A swivelling plate is pushed and pulled at its tail by an M16 setting screw. This part joins the two, and must let the screw change its angle as the plate swings.

Datum is the plate's top face. The plate is 12 mm thick and has a 25 mm hole, with 30 mm of plate around the hole's centre. The screw passes through the part, with its axis parallel to the plate and 18 mm above it. It turns freely there and bears on either side through washers of 30 mm outside diameter.

Worst case is 10 kN along the screw, either way, when it is forced against a stop. Below the plate there is 32 mm to the next surface. The part must not lift out. One per machine, 120 machines a year, in gritty air.

The part is a pivot with a cross hole. I make it from 30 mm square C45 bar: the square gives flat faces as wide as the washers, and only the shank needs turning.

The shank is 24.95 mm, so it turns in the 25 mm hole. With 10 kN acting 18 mm above the plate, its root sees 180 Nm, or about 118 MPa, comfortable for C45. It is 13.5 mm long, 1.5 mm more than the plate, so a washer on its end keeps the post in without pinching. An M6 thread in the end takes that washer's screw.

The cross hole is 16.5 mm, loose on the M16 screw. The head stands 33 mm above the plate, which leaves 6.75 mm of steel over the hole and the same at each side.

CAD program (CadQuery, mm):

```python
"""Tail post."""

import cadquery as cq

PLATE, RIB_T = 15, 12
LEAD_IN = 0.5
RUN = 0.05
KEEP_TAP_DEPTH = 13
RAIL_H = 30
SLIDE_W0 = RAIL_H / 2
SLIDE_TOP = SLIDE_W0 + PLATE
WEAR_T = 2
SET_W = 62
SET_D = 16
POST = 30
POST_SHANK_D = 25
POST_FLOAT = 1.5
SWIVEL_W0 = SLIDE_TOP + WEAR_T
SWIVEL_TOP = SWIVEL_W0 + RIB_T

TAIL_POST = (SET_W - SWIVEL_TOP, RIB_T + POST_FLOAT)
POST_BORE = SET_D + 0.5


def setting_post(height, shank, bore):
    spigot = (
        cq.Workplane("XY")
        .circle((POST_SHANK_D - RUN) / 2)
        .extrude(-shank)
        .faces("<Z")
        .chamfer(LEAD_IN)
    )
    cross_bore = (
        cq.Workplane("YZ", origin=(0, 0, height))
        .circle(bore / 2)
        .extrude(POST / 2, both=True)
    )
    tap_hole = (
        cq.Workplane("XY", origin=(0, 0, -shank))
        .circle(6 / 2)
        .extrude(KEEP_TAP_DEPTH)
    )
    return (
        cq.Workplane("XY")
        .box(POST, POST, height + POST / 2, centered=(True, True, False))
        .union(spigot)
        .cut(cross_bore)
        .cut(tap_hole)
    )


result = setting_post(*TAIL_POST, POST_BORE)
```
